This part stands on a flat shelf and carries a vertical rotor column together with the motor that turns it; one is needed a year. Measured from the column's axis, with y toward the motor, the column stands on four M5 studs on a 52 mm square, and a slip ring with a 22 mm body, 33 mm long, hangs below on three M3 screws on a 35 mm circle. A NEMA 23 stepper, 56 mm long, hangs shaft up at y = 64 mm and needs 2 mm of travel each way along y to tension its belt, while the shelf takes M6 screws anywhere along a line at x = -20 mm. The column is steadied sideways higher up, so the load is up to 70 N of weight and a torque of 2.9 N m, in a dry room.

The motor's length sets the height. With the top at 70 mm and 3 mm thick, a 56 mm motor clears the shelf by 11 mm. A hat section does this in one piece: 3 mm DC01 sheet, laser-cut and folded four times, with both ends open for nuts, cables and the slip ring. It is 72 mm wide, which covers the stud square and the motor's flange.

The motor's pilot and four screw holes are slots with 2 mm of travel each way. The slip ring's three holes are tapped M3 in the sheet, and its shaft passes through a 22.5 mm hole. The feet reach y = -64 and 126, with M6 clearance holes at -55 and 117, both at x = -20.

Taken as a simple beam between the walls, the top sees 70 × 41 × 103 / 144 = 2,050 N mm. At the section through the slip ring's holes that is about 30 MPa, low for this steel. Powder coat keeps rust off.

CAD program (build123d, mm):

```python
"""Pedestal."""

import math
from build123d import *

CLEAR = {3: 3.4, 4: 4.5, 5: 5.5, 6: 6.6, 8: 8.4}  # ISO 273 clearance holes
CART = 30
DECK_L = 1100
LEG_X = (CART / 2, DECK_L / 2, DECK_L - CART / 2)
SHELF_TIES = (LEG_X[0], 290, 900, 1005, LEG_X[2])  # x of the rails under the shelf; the pedestal is screwed to the one at 290
COLUMN_X = 310
PEDESTAL_H, PEDESTAL_W, PEDESTAL_T, PEDESTAL_FOOT, PEDESTAL_WALLS = 70, 72, 3, 23, (-41, 103)
PEDESTAL_BOLTS = (-55, 117)
STEPPER_Y = 64
NEMA_HOLES = 47.14
NEMA_PILOT = 38.1
PILLAR_PITCH = 52
SLIP_RING_PCD = 35
X = Vector(1, 0, 0)
ON_BASE = (Align.CENTER, Align.CENTER, Align.MIN)


def boss(d, z0, z1, at=((0, 0),), mode=Mode.ADD):
    with Locations(*[(x, y, z0) for x, y in at]):
        Cylinder(d / 2, z1 - z0, align=ON_BASE, mode=mode)


def bore(d, z0, z1, at=((0, 0),)):
    boss(d, z0, z1, at, Mode.SUBTRACT)


def polar(r, angle):
    return r * math.cos(math.radians(angle)), r * math.sin(math.radians(angle))


def circle_of(pcd, count, start=0):
    return [polar(pcd / 2, start + 360 * k / count) for k in range(count)]


def corners(w, h, centre=(0, 0)):
    return [(centre[0] + i * w / 2, centre[1] + j * h / 2) for i, j in ((-1, -1), (1, -1), (1, 1), (-1, 1))]


t, (front, back) = PEDESTAL_T, PEDESTAL_WALLS
low, high = t / 2, PEDESTAL_H - t / 2
with BuildPart() as part:
    with BuildSketch(Plane.YZ.offset(-PEDESTAL_W / 2)):
        with BuildLine():
            FilletPolyline((back + PEDESTAL_FOOT, low), (back, low), (back, high), (front, high), (front, low), (front - PEDESTAL_FOOT, low), radius=1.5 * t)
        trace(line_width=t)
    extrude(amount=PEDESTAL_W, dir=X)
    with BuildSketch(Plane.XY.offset(PEDESTAL_H)):  # the stepper slides to tension its belt
        with Locations((0, STEPPER_Y)):
            SlotCenterToCenter(4, NEMA_PILOT + 0.4, rotation=90)
            with GridLocations(NEMA_HOLES, NEMA_HOLES, 2, 2):
                SlotCenterToCenter(4, CLEAR[4], rotation=90)
    extrude(amount=-t, mode=Mode.SUBTRACT)
    bore(22.5, PEDESTAL_H - t, PEDESTAL_H)
    bore(3, PEDESTAL_H - t, PEDESTAL_H, circle_of(SLIP_RING_PCD, 3))  # M3
    bore(CLEAR[5], PEDESTAL_H - t, PEDESTAL_H, corners(PILLAR_PITCH, PILLAR_PITCH))
    bore(CLEAR[6], 0, t, [(SHELF_TIES[1] - COLUMN_X, y) for y in PEDESTAL_BOLTS])

result = part.part
```
